- Closes a robot vacuum's dust bin, fills the opening in its deck, and is the grip by which the bin is lifted out.
- Datum: the bin's rim plane, on its middle line above the robot's drive axle; y rearward, z up.
- Deck opening: x = ±85.1, rear edge y = 91.3, rear corners R27.3. Ahead of y = -20.8 it narrows to x = ±64.9 and ends at y = -58.3. The deck lies at z = 2.
- Bin: walls 2 mm thick, outside x = ±80. Ahead of y = -17.5 it narrows to x = ±62 and ends at y = -57. Its rear lies at y = 48.5, but at y = 68.9 from x = 56 to 80.
- Two release buttons, y = -39.5 to -21.5 (-39.35 to -21.65 where they rise through the lid), with pressing faces at x = ±28.2. Each moves 4.2 mm inward. Their bolts' tops lie at z = -5.7, y = -47 to -42.5.
- Tray under the buttons: floor at z = -12.7, with a recess 6 mm wide and 0.5 mm deep at x = 37, y = -30.5 for the mark of the lid's gate. A 4 mm spring lies across the tray's middle, x = -14 to 14, at y = -30.5, its top at z = -8.5.
- Rear door: 4 mm hinge pin at x = 51.5, y = 64, ending at z = -0.4. It opens 103°.
- Load: 0.45 kg. Yearly: 100,000.

Thumb and finger must reach the buttons and lift in one movement, so the grip is sunk into the lid. Two pockets, 18.6 mm wide and 13 mm deep, lie outside the buttons, whose faces form their inner walls. Squeezing the buttons draws the bolts, and the same hand lifts the bin. A bridge 40.6 mm wide stays between the pockets.

The lid is a 2 mm ABS plate, injection moulded. It leaves a seam of 0.3 mm to the deck all round and reaches back over the door and filter. A tongue 1.5 mm deep fits inside the bin's walls and places the lid for welding.

Ribs underneath end 0.15 mm above the bolts and 0.2 mm above the spring, so neither can rise out of its guide. A ring of 4.25 mm bore holds the top of the hinge pin, and another rib stops the door at 103°.

The gate is under the left pocket, where the user doesn't see its mark.

CAD program (CadQuery, mm):

```python
"""Bin lid. Here z counts from the floor: the bin's rim, the brief's z = 0, lies at z = 90."""

import cadquery as cq

DRAFT = 0.6
WALL = 2
COVE = 1
SIDES = (1, -1)  # left, right
DECK = 92
PANEL_HALF = 64.6
PANEL_REAR = -58
LID_HALF, LID_REAR, LID_CORNER = 84.8, 91, 27
NOTCH_Y = -20.5  # behind this line the lid widens
BIN_HALF = 80
BIN_STEP = -17.5
BIN_REAR = 48.5
LID_Z = 90
GRIP_YS, GRIP_HALF, BUTTON_X, BRIDGE_HALF, TRAY_TOP = (-39.8, -21.2), 56, 28.2, 20.3, 77.3
BOLT_YS = (-47, -42.5)
BOLT_TOP = 84.3
DOOR = (-79, 51.5, 49.4, 86.6)
HINGE = (51.5, 64)
HINGE_PIN, DOOR_SWING = 4, 103
SEAL_Y = 68.7


def lofted(lower, z0, upper, z1):
    """A ruled body between two rectangles, each given as (x0, x1, y0, y1)."""
    a0, a1, b0, b1 = lower
    c0, c1, d0, d1 = upper
    return (
        cq.Workplane("XY", origin=(0, 0, z0))
        .moveTo((a0 + a1) / 2, (b0 + b1) / 2)
        .rect(abs(a1 - a0), b1 - b0)
        .workplane(offset=z1 - z0)
        .moveTo((c0 + c1) / 2, (d0 + d1) / 2)
        .rect(abs(c1 - c0), d1 - d0)
        .loft(ruled=True)
    )


def bin_room(within, front, depth):
    """Inside the bin's walls, from the line y = front to the rear, hanging below the lid."""
    gap = WALL + within
    half, rear = BIN_HALF - gap, BIN_REAR - gap
    port, port_rear = HINGE[0] + 4.5 + gap, SEAL_Y + 0.2 - gap
    corner = 1.5 - within
    return (
        cq.Workplane("XY", origin=(0, 0, LID_Z))
        .polyline([(-half, front), (half, front), (half, port_rear),
                   (port, port_rear), (port, rear), (-half, rear)])
        .close()
        .extrude(-depth)
        .edges("|Z and >Y").fillet(corner)
        .edges("|Z and <X").edges(">Y").fillet(corner)
        .edges(cq.selectors.NearestToPointSelector((port, rear, LID_Z - depth / 2)))
        .fillet(COVE + gap)
    )


y0, y1 = GRIP_YS
lid = (
    cq.Workplane("XY", origin=(0, 0, LID_Z))
    .polyline([(-PANEL_HALF, PANEL_REAR), (PANEL_HALF, PANEL_REAR),
               (PANEL_HALF, NOTCH_Y), (LID_HALF, NOTCH_Y),
               (LID_HALF, LID_REAR), (-LID_HALF, LID_REAR),
               (-LID_HALF, NOTCH_Y), (-PANEL_HALF, NOTCH_Y)])
    .close()
    .extrude(DECK - LID_Z)
    .edges("|Z and >Y").fillet(LID_CORNER)
)

# the two finger pockets, and the seams of the bridge between them
for s in SIDES:
    tray = lofted((s * BUTTON_X, s * (GRIP_HALF + 1.2), y0 - 1.5, y1 + 1.5), LID_Z,
                  (s * BUTTON_X, s * 46, y0 - 0.7, y1 + 0.7), TRAY_TOP + 0.1)
    finger_pocket = lofted((s * BRIDGE_HALF, s * GRIP_HALF, y0, y1), DECK,
                           (s * BRIDGE_HALF, s * 45, y0 + 0.9, y1 - 0.9), TRAY_TOP + 1.7)
    lid = lid.union(tray).cut(finger_pocket)

seams = (
    cq.Workplane("XY", origin=(0, 0, DECK))
    .pushPoints([(0, y0 + 0.3), (0, y1 - 0.3)])
    .rect(2 * BRIDGE_HALF, 0.6)
    .extrude(-0.4)
)
lid = lid.cut(seams)

# welding tongue, guides over bolts and spring, socket for the door's pin, the door's stop
tongue = bin_room(0.1, BIN_STEP + 5, 1.5).cut(bin_room(1.3, BIN_STEP, 1.5))

bolt_guides = (
    cq.Workplane("XY", origin=(0, 0, LID_Z))
    .pushPoints([(s * (x + 0.7), (BOLT_YS[0] + BOLT_YS[1] - 0.6) / 2) for s in SIDES for x in (32, 55)])
    .rect(1.4, BOLT_YS[1] - BOLT_YS[0] - 1)
    .extrude(BOLT_TOP + 0.15 - LID_Z, taper=DRAFT)
)

spring_guide = (
    cq.Workplane("XY", origin=(0, (y0 + y1) / 2, LID_Z))
    .rect(15, 1.3)
    .extrude(TRAY_TOP + 4.4 - LID_Z, taper=DRAFT)
)

socket = (
    cq.Workplane("XY", origin=(*HINGE, LID_Z))
    .circle((HINGE_PIN + 4) / 2)
    .circle((HINGE_PIN + 0.25) / 2)
    .extrude(DOOR[3] + 0.3 - LID_Z)
)

door_stop = (
    cq.Workplane("XY", origin=(*HINGE, LID_Z))
    .transformed(rotate=(0, 0, -DOOR_SWING))
    .moveTo(-22.2, (SEAL_Y - HINGE[1] + 18) / 2)
    .rect(1.6, 18 - (SEAL_Y - HINGE[1]))
    .extrude(DOOR[3] + 0.3 - LID_Z)
)

result = lid.union(tongue).union(bolt_guides).union(spring_guide).union(socket).union(door_stop)
```
